The moving half of a model boat's rudder hinge: it turns on the pin and carries the wooden blade.

Origin on the pin's axis at the hinge's mid-height; x aft, y to starboard, z up.

- Pin: 3.97 mm. The ears' inner faces are at z ±11.3, and the bracket's back is 6.8 mm ahead of the axis.
- Blade: 4 mm thick, centred on y 0, front edge at x 5.5. Two M2 bolts cross it at x 10.5, z ±6.
- A kick-up fin swings on the blade's starboard face, y 2 to 6. This part is its stop both ways: the fin's lug (x 8 to 13) comes up to z −11, and its raised shoulder comes forward to x 14.

A knock of 110 N pushes the blade aft at z −22. Fresh water. One needed.

The fin needs a hard stop on the starboard side only, so the blade is bolted against a single cheek there instead of between two. The cheek's lower end, at z −11, stops the fin when down. Its aft end, at x 14, stops it when up.

The block is 22 mm high, which leaves 0.3 mm at each ear, and 8 mm wide with a round nose about the pin. Around the 4.0 mm reamed bore there are 2 mm of wall. The rebate starts at x 5, half a millimetre ahead of the blade's edge, so the blade seats on the cheek's flat face.

The cheek is 2 mm thick. The lower bolt carries 110 × 22 / 12 + 55 = 257 N, or 64 MPa on the cheek, which brass takes easily. C360 mills and reams cleanly and runs well on a stainless pin in water. The bolt holes are 2.2 mm.

The part in FreeCAD (millimetres):

```python
"""Hinge block, drawn upside down: x aft, y to port, z down, so the starboard cheek lies at y -4 to -2."""

import FreeCAD as App
import Part
from FreeCAD import Vector

BLOCK_H = 22
BLOCK_W = 8
BLOCK_L = 14
BOLT_X, BOLT_ZS, BOLT_HOLE = 10.5, (-6, 6), 2.2
PIN_HOLE = 4
BLADE_T = 4
LEADING_X = 5.5
REBATE_X = LEADING_X - 0.5


def block_outline():
    r = BLOCK_W / 2
    nose = Part.Arc(Vector(0, r, 0), Vector(-r, 0, 0), Vector(0, -r, 0)).toShape()
    sides = Part.makePolygon([
        Vector(0, -r, 0),
        Vector(BLOCK_L, -r, 0),
        Vector(BLOCK_L, r, 0),
        Vector(0, r, 0),
    ])
    return Part.Face(Part.Wire([nose] + sides.Edges))


outline = block_outline().translated(Vector(0, 0, -BLOCK_H / 2))
block = outline.extrude(Vector(0, 0, BLOCK_H))
block = block.cut(Part.makeCylinder(PIN_HOLE / 2, BLOCK_H, Vector(0, 0, -BLOCK_H / 2)))

# the blade is bolted flat against the cheek that is left
rebate = Part.makeBox(BLOCK_L, BLOCK_W, BLOCK_H, Vector(REBATE_X, -BLADE_T / 2, -BLOCK_H / 2))
block = block.cut(rebate)

for z in BOLT_ZS:
    bolt_hole = Part.makeCylinder(BOLT_HOLE / 2, BLOCK_W, Vector(BOLT_X, -BLOCK_W / 2, z), Vector(0, 1, 0))
    block = block.cut(bolt_hole)

result = block
Part.show(result)
```
